We need the link between the robot's tool flange and its pneumatic gripper.

Origin: the flange's face, x outward, y along the gripper's long side. The flange is 64 mm across, stands 12 mm free, and has a 50 mm bore, eight M4 threads on a 56 mm circle (the first 22.5° from y) and a 3 mm pin, 5 mm high, at z = 28.

The gripper's body is 90 mm along y and 40 mm along z. Its back has four M5 threads on a 22 mm square. Air fittings, 10 mm across and 26 long, stand out at y = ±15, and a plug, 10 across and 32 long, in the middle. Hands must reach all three once the gripper is off the robot.

The part in the fingers can cause 25 N m at the flange. Keep it light: it counts as payload. 1,500 a year.

The plug sets the length. With 32 mm between flange and gripper, it ends level with the flange's face and its lead goes straight into the bore.

The part is a cup, turned from 72 mm aluminium bar. A 64 mm register, 3 mm deep, slips over the flange. Behind it a 44 mm cavity houses the fittings, and its open back lets fingers in when the gripper is off. The 10 mm front wall has three 12.5 mm holes for the 10 mm collars, and takes four M5 screws from inside.

Of the flange's eight threads I use the four nearest z. They lie 25.9 mm out, so their 8 mm counterbores clear the gripper's 20 mm half-width by 1.9 mm and a key reaches them with the gripper in place. At 25 N m about its weaker axis each screw sees 25/(4 × 0.0107) = 580 N.

A reamed hole takes the pin. The mass is about 0.25 kg.

The part in CadQuery (millimetres):

```python
"""Adapter. The solid stands on its own axis: its z is the brief's x plus 100, so the flange's face is at z = 100, and its x and y are the brief's y and z."""

import math
import cadquery as cq

HAND = 100
LEAD = 0.5
CLEARANCE = {4: 4.5, 5: 5.5}
COUNTERBORE = {4: 8}


def polar(radius, angle):
    return radius * math.cos(math.radians(angle)), radius * math.sin(math.radians(angle))


def circle_of(diameter, angles):
    return [polar(diameter / 2, a) for a in angles]


GRIPPER_X = 132
GRIPPER_AIR_AT = [(-15, 0), (15, 0)]
FITTING_WAY = 12.5
TOOL_DOWEL = (0, 28)
ADAPTER_BOLTS = circle_of(56, (67.5, 112.5, 247.5, 292.5))
GRIPPER_BOLTS = [(y, z) for y in (-11, 11) for z in (-11, 11)]

START = HAND - 3
FLOOR = GRIPPER_X - 10
OUTER, RECESS, BORE, WAY = 72 / 2, 64 / 2, 44 / 2, FITTING_WAY / 2

# Half section (radius, z), outer edges chamfered by LEAD
adapter = (
    cq.Workplane("XZ")
    .polyline([
        (OUTER - LEAD, START),
        (OUTER, START + LEAD),
        (OUTER, GRIPPER_X - LEAD),
        (OUTER - LEAD, GRIPPER_X),
        (WAY + LEAD, GRIPPER_X),
        (WAY, GRIPPER_X - LEAD),
        (WAY, FLOOR + LEAD),
        (WAY + LEAD, FLOOR),
        (BORE, FLOOR),
        (BORE, HAND + LEAD),
        (BORE + LEAD, HAND),
        (RECESS, HAND),
        (RECESS, START + LEAD),
        (RECESS + LEAD, START),
    ])
    .close()
    .revolve(360, (0, 0), (0, 1))
)

# Screws to the tool flange, then the gripper's screws and air fittings
adapter = (
    adapter
    .copyWorkplane(cq.Workplane("XY", origin=(0, 0, GRIPPER_X)))
    .pushPoints(ADAPTER_BOLTS)
    .cboreHole(CLEARANCE[4], COUNTERBORE[4], GRIPPER_X - HAND - 13)
    .copyWorkplane(cq.Workplane("XY", origin=(0, 0, GRIPPER_X)))
    .pushPoints(GRIPPER_BOLTS)
    .hole(CLEARANCE[5])
    .copyWorkplane(cq.Workplane("XY", origin=(0, 0, GRIPPER_X)))
    .pushPoints(GRIPPER_AIR_AT)
    .hole(FITTING_WAY)
)

# Dowel hole in the flange's face: reamed 3 x 6, drilled 2.8 x 7 with a 140 degree point
dowel_hole = (
    cq.Workplane("XZ", origin=(*TOOL_DOWEL, HAND))
    .polyline([
        (0, 0),
        (1.5, 0),
        (1.5, 6),
        (1.4, 6),
        (1.4, 7),
        (0, 7 + 1.4 / math.tan(math.radians(70))),
    ])
    .close()
    .revolve(360, (0, 0), (0, 1))
)

result = adapter.cut(dowel_hole)
```
